This plate carries a 200 mm wafer, spreads lamp heat into it at up to 475 °C and grounds it in vacuum and fluorine plasma; 300 a year are needed, each under 500 g. From its axis, seen from the back, it fits a 198 mm alumina recess, clears 8 mm lift pins at (±14.6, ±35.2) and meets an arm's 22.2 mm round seat 10.5 mm behind its supported back, where a square-ended 3 × 15 mm slot centred at (0.77, −0.64), 40° clockwise from x, sets its angle. Along that slot, 5.65 mm beyond the seat, a 4.76 mm ground tube presses with 1,300 N cold and 150 N hot, while M3 × 9 wire inserts at (6.52, 2.04) and (−4.99, −3.33) hold vented studs and an M3 × 6 insert at (0, 7.5) takes a vented thermocouple whose 2.3 mm probe reaches 11.5 mm in.

Heat, ground current and a clean film call for nearly pure aluminium, and a joint would trap gas and resist current, so disc, hub and blade are turned and milled from one 1050 plate. It is annealed before finishing, so that it stays flat in service, then anodised with the blade tip and threads bare.

- **Disc:** 196 mm grows to 198.2 mm, inside a recess that grows to about 198.6. At 5 mm thick, 2.5 mm of metal remains over the deepest hole.
- **Lift holes:** 10.2 mm, because heat moves them 0.43 mm outward. Their mouths and the rim are rounded against arcing.
- **Blade:** 2.9 mm thick for play in the slot, and 14.3 mm long to carry the clamp: 1,300 / 41.5 = 31 MPa, close to annealed yield. A shallow groove along the tip cradles the tube.
- **Blind holes:** tapped 1.5 mm and drilled 3 mm deeper than each insert is long. The 12 mm well keeps the probe off its floor.

CAD program (CadQuery, mm):

```python
"""Susceptor, lying on its wafer face at z = 0, with its back up at z = DISC_T."""

import math
import cadquery as cq

DISC_D = 196
DISC_T = 5  # flat on the wafer side, with no pocket or texture
RIM_R = 0.8
HUB_D = 22.2
HUB_H = 10.5
HUB_ROOT_R = 0.6
HUB_CHAMFER = 0.4
SEAT_Z = DISC_T + HUB_H
SLOT_W = 3  # in the arm
SLOT_PLAY = 0.1  # 0.06 is left when anodised and hot
BLADE_L = 14.3
BLADE_T = SLOT_W - SLOT_PLAY
BLADE_H = 6
BLADE_SHIFT = 1  # along its length, from the axis
BLADE_ANGLE = -40
LEAD_IN = 0.15  # round the tip
CRADLE_D = 4.76  # takes a 3/16 inch ground tube
CRADLE_DEPTH = 0.35  # run along the whole tip
LIFT_CIRCLE = 76.2
LIFT_ANGLE = 22.5  # each side of the y axis
LIFT_X = LIFT_CIRCLE * math.sin(math.radians(LIFT_ANGLE))
LIFT_Y = LIFT_CIRCLE * math.cos(math.radians(LIFT_ANGLE))
LIFT_D = 10.2
CBORE_D = 13
CBORE_DEPTH = 0.8
EDGE_BREAK = 0.25
MOUTH_R = 1  # against arcing, on the flat wafer face
FIX_CIRCLE = 12.7  # about the blade's middle, so that the ground clamp bears evenly along the tip
FIX_ANGLE = 65  # from the blade; two fixings, opposite each other
SENSOR_OFFSET = 7.5  # screw-in thermocouple behind the blade
WELL_D = 2.5
WELL_DEPTH = 12  # the thermocouple seats on the hub's face, and its tip stays off this floor
POINT_ANGLE = 118
THREAD_D = 3  # ISO metric M3 for both studs and the thermocouple
PITCH = 0.5
FIX_INSERT_L = 3 * THREAD_D  # hot or cold, the two threads bear twice what the blade does
SENSOR_INSERT_L = 2 * THREAD_D
TAP_D = 3.65  # EG M3, the thread that takes an insert
TAP_DRILL = 3.2
TAP_MOUTH_D = 4
TAP_EXTRA = 3 * PITCH  # tapped deeper than the insert is long
DRILL_EXTRA = 6 * PITCH  # drilled deeper than the insert is long
SEAT = cq.Workplane("XY", origin=(0, 0, SEAT_Z))
BLADE_PLACE = SEAT.transformed(rotate=(0, 0, BLADE_ANGLE)).center(BLADE_SHIFT, 0).plane
FIX_HOLES = [
    BLADE_PLACE.toWorldCoords(
        (FIX_CIRCLE / 2 * math.cos(math.radians(a)), FIX_CIRCLE / 2 * math.sin(math.radians(a)))
    ).toTuple()[:2]
    for a in (FIX_ANGLE, FIX_ANGLE + 180)
]
SENSOR_HOLES = [(0, SENSOR_OFFSET)]


def point_length(d):
    """Length of a drill's point at diameter d."""
    return d / 2 / math.tan(math.radians(POINT_ANGLE / 2))


def drilled(d, depth):
    """The room that a drill leaves, with its point."""
    return (
        cq.Workplane("XZ")
        .polyline([(0, 0), (d / 2, 0), (d / 2, -depth), (0, -depth - point_length(d))])
        .close()
        .revolve(360, (0, 0, 0), (0, 1, 0))
        .val()
    )


def circles(part, d, z):
    """The round edges of diameter d at height z."""
    return part.edges("%CIRCLE").filter(
        lambda e: abs(2 * e.radius() - d) < 0.01 and abs(e.Center().z - z) < 0.01
    )


# Disc and hub
susceptor = (
    cq.Workplane("XY")
    .circle(DISC_D / 2)
    .extrude(DISC_T)
    .edges("%CIRCLE")
    .fillet(RIM_R)
    .copyWorkplane(cq.Workplane("XY", origin=(0, 0, DISC_T)))
    .circle(HUB_D / 2)
    .extrude(HUB_H)
)
susceptor = circles(susceptor, HUB_D, DISC_T).fillet(HUB_ROOT_R)
susceptor = circles(susceptor, HUB_D, SEAT_Z).chamfer(HUB_CHAMFER)

# Blade, with a lead-in, hollowed along its tip
cradle = (
    cq.Workplane(BLADE_PLACE)
    .transformed(rotate=(0, -90, 0), offset=(0, 0, BLADE_H - CRADLE_DEPTH + CRADLE_D / 2))
    .cylinder(BLADE_L, CRADLE_D / 2)
)
blade = (
    cq.Workplane(BLADE_PLACE)
    .box(BLADE_L, BLADE_T, BLADE_H, centered=(True, True, False))
    .faces(">Z")
    .edges()
    .chamfer(LEAD_IN)
    .cut(cradle)
)
susceptor = susceptor.union(blade)

# Lift pin holes
susceptor = (
    susceptor.copyWorkplane(cq.Workplane("XY", origin=(0, 0, DISC_T)))
    .rarray(LIFT_X, LIFT_Y, 2, 2)
    .cboreHole(LIFT_D, CBORE_D, CBORE_DEPTH)
)
susceptor = (
    circles(susceptor, CBORE_D, DISC_T)
    .add(circles(susceptor, LIFT_D, DISC_T - CBORE_DEPTH))
    .chamfer(EDGE_BREAK)
)
susceptor = circles(susceptor, LIFT_D, 0).fillet(MOUTH_R)

# Tapped holes for the inserts
for places, insert_l in ((FIX_HOLES, FIX_INSERT_L), (SENSOR_HOLES, SENSOR_INSERT_L)):
    room = drilled(TAP_DRILL, insert_l + DRILL_EXTRA)
    susceptor = (
        susceptor.copyWorkplane(SEAT)
        .pushPoints(places)
        .cskHole(TAP_D, TAP_MOUTH_D, POINT_ANGLE, insert_l + TAP_EXTRA)
        .copyWorkplane(SEAT)
        .pushPoints(places)
        .cutEach(lambda loc: room.moved(loc), True)
    )

# Thermocouple well
well = drilled(WELL_D, WELL_DEPTH)
susceptor = (
    susceptor.copyWorkplane(SEAT)
    .pushPoints(SENSOR_HOLES)
    .cutEach(lambda loc: well.moved(loc), True)
)

result = susceptor
```
